Design the board that holds an upright divider between two small drawers. The chest uses two: one as the shelf below the drawers, one turned over as the ceiling that stops their tails from lifting. That makes 300 a year, all out of sight.

From the middle of the front edge, on the underside:
- The case sides' inner faces are 102.5 mm to each hand, with housings 3 deep and 10.2 high. The sides swell from front to back.
- A rail 10 thick is glued along the front edge, level above and below.
- The chest's back lies against the rear edge, 127 back. It is nailed 7 and 84 to each hand, 5 up, with 1.4 mm nails that go 19 deep.
- The divider is 9 thick, 49.4 high and runs 124 back from the front edge. The two boards' facing surfaces are 44 apart. Its height can swell by 0.5.

Each drawer weighs up to 0.35 kg with its contents.

Hidden work and light loads make this a pine board, 127 × 211 × 10 mm, sawn and then routed. Its grain runs from side to side, so it swells the same way as the case sides that it is glued into.

One groove, 9.2 wide and 3 deep, holds the divider. Two such grooves and the 44 mm between the boards make 50, against a divider of 49.4; the 0.6 left over takes its 0.5 of swelling. The groove runs right through from front to rear, so the cutter passes straight out and leaves no corners to square. Its width lets a smaller cutter finish both flanks. Below it 7 mm of wood remains.

The rear edge has four pilots, 1.1 mm across and 7 deep, at mid-thickness. They start the back's nails straight, with over 4 mm of wood on either side. The groove is central, so the board can be turned over without a second version.

CAD program (FreeCAD, mm):

```python
"""Housed board. Holds the divider: one under the short drawers, and one turned over as their kicker"""

import FreeCAD as App
import Part
from FreeCAD import Vector

WIDTH = 223
DEPTH = 150
SIDE_T = 9
RAIL_T = 10  # the boards behind the rails are as thick
DIVIDER_T = 9
RAIL_D = 18
HOUSING = 3  # depth of housings and rebates
BACK_T = 5
FIT = 0.2  # play in housings and grooves
INSIDE_W = WIDTH - 2 * SIDE_T
INSIDE_D = DEPTH - BACK_T
BOARD_L = INSIDE_W + 2 * HOUSING
BOARD_W = INSIDE_D - RAIL_D
NAIL_PILOT = 1.1
PILOT_L = 7  # depth of the blind pilots
MUNTIN_NAIL, BOARD_NAIL = 7, 84  # from the middle of the back
BACK_ROW = (-BOARD_NAIL, -MUNTIN_NAIL, MUNTIN_NAIL, BOARD_NAIL)


def make_dustboard():
    """The plain board with its pilots, before the groove is cut"""
    board = Part.makeBox(BOARD_W, BOARD_L, RAIL_T, Vector(0, -BOARD_L / 2, 0))
    pilots = [
        Part.makeCylinder(
            NAIL_PILOT / 2, PILOT_L, Vector(BOARD_W, y, RAIL_T / 2), Vector(-1, 0, 0)
        )
        for y in BACK_ROW
    ]
    return board.cut(pilots)


plain = make_dustboard()
housing = Part.makeBox(
    BOARD_W,
    DIVIDER_T + FIT,
    HOUSING,
    Vector(0, -(DIVIDER_T + FIT) / 2, RAIL_T - HOUSING),
)

result = plain.cut(housing)
Part.show(result)
```
